- Job: the soft layer between a powered hand exoskeleton and the back of the wearer's hand.
- Above it: a rigid arch of 150 mm radius, 72 mm wide and 75 mm long.
- It sets the hand's height. At 11.5 mm from the centre line, the device's finger axes lie 18.2 mm below the arch. The wearer's knuckle axes lie about 13 mm under the skin there.
- A screwdriver must reach eight M2 screws with the pad in place. From the centre line and the arch's rear edge, in mm: (-34.5, 53.5), (-11.5, 28), (11.5, 34), (34.5, 57.5), (-25.2, 17), (-25.2, 39), (25.2, 23), (25.2, 45).
- Load: four playing fingers tip the device with 1.1 N m, or about 15 N over a 70 mm lever.
- Warm, damp skin; 10 a year.

The height decides the thickness: 18.2 mm down to the axis less 13 mm of flesh leaves 5 mm. I choose closed-cell foam because it doesn't soak up sweat. If 15 N falls on half the pad, about 67 by 35 mm, the pressure is only 6 kPa, so 5 mm won't be crushed flat.

The blank is cut flat and curved over a warm form to the arch's 150 mm radius, so it doesn't pull at the glue. It spans 26°, about 67 mm across, and is 71 mm long. That keeps its edge about 2 mm inside the arch all round, where it can't catch and peel.

Eight 8 mm holes let the driver through. The two at 34.5 mm from the centre line fall on the pad's edge and become notches.

The part in CadQuery (millimetres):

```python
"""Hand pad.

The origin is on the axis of the arch's curve, level with the pad's front end; x runs across the hand, y up and z toward the rear.
A point that the brief puts d from the arch's rear edge is at z = 73 - d.
"""

import math
import cadquery as cq

FINGER_PITCH, ROOT_Y = 23, {"little": 65.5, "ring": 73.5, "middle": 79.5, "index": 69.5}
LONG_REACH, SHORT_REACH = 67.5, 34  # servo shaft behind the lower pivot
FRONT_FOOT_SCREW = -9.5
SERVO_LEVEL = 12.2
MOUNT_WALL = 2
MOUNT_LEVEL = SERVO_LEVEL - MOUNT_WALL
BAND_FOOT_X = (MOUNT_LEVEL, MOUNT_LEVEL + 7)
BAND_SCREW_Y = 11
BAND_SCREW_X = sum(BAND_FOOT_X) / 2
ARCH_R = 150
ARCH_W = 72
ARCH_FROM = -22
ARCH_TO = 53
PAD_T, PAD_ANGLE, PAD_INSET, PAD_HOLE = 5, 26, 2, 8


def polar(radius, angle):
    return radius * math.cos(math.radians(angle)), radius * math.sin(math.radians(angle))


def sector(inner, outer, start, angle):
    middle, end = start + angle / 2, start + angle
    return (
        cq.Workplane("XY")
        .moveTo(*polar(inner, start))
        .threePointArc(polar(inner, middle), polar(inner, end))
        .lineTo(*polar(outer, end))
        .threePointArc(polar(outer, middle), polar(outer, start))
        .close()
    )


def drill(at, along, d, depth):
    """A round hole's room."""
    return cq.Workplane(cq.Plane(origin=at, xDir=(0, 0, 1), normal=along)).circle(d / 2).extrude(depth)


def lining(outer, thickness, start, angle, length, holes=()):
    """holes: (angle, z, diameter)."""
    foam = sector(outer - thickness, outer, start, angle).extrude(length)
    for at, z, d in holes:
        foam = foam.cut(drill((0, 0, z), (*polar(1, at), 0), d, 2 * outer))
    return foam


def finger(name, column):
    """The servos of the inner fingers stand behind those of the outer."""
    reach = LONG_REACH if abs(column) < 1 else SHORT_REACH
    return column * FINGER_PITCH, ROOT_Y[name], reach


FINGERS = [finger(name, k - 1.5) for k, name in enumerate(ROOT_Y)]


def frame_screws(x, root, reach):
    return [(x, root + foot) for foot in (FRONT_FOOT_SCREW, -reach)]


def band_screws(x, root, reach):
    side = 1 if x > 0 else -1  # on which the servo stands
    return [(x + side * BAND_SCREW_X, root - reach + way * BAND_SCREW_Y) for way in (-1, 1)]


FRAME_SCREWS, BAND_SCREWS = ([at for digit in FINGERS for at in screws(*digit)] for screws in (frame_screws, band_screws))
PAD_HOLES = [(math.degrees(math.acos(x / (ARCH_R - PAD_T / 2))), ARCH_TO - PAD_INSET - y, PAD_HOLE)  # for the driver
             for x, y in FRAME_SCREWS + BAND_SCREWS if abs(x) < ARCH_W / 2 and y < ARCH_TO]
HAND_PAD = (ARCH_R, PAD_T, 90 - PAD_ANGLE / 2, PAD_ANGLE, ARCH_TO - ARCH_FROM - 2 * PAD_INSET, PAD_HOLES)

result = lining(*HAND_PAD)
```
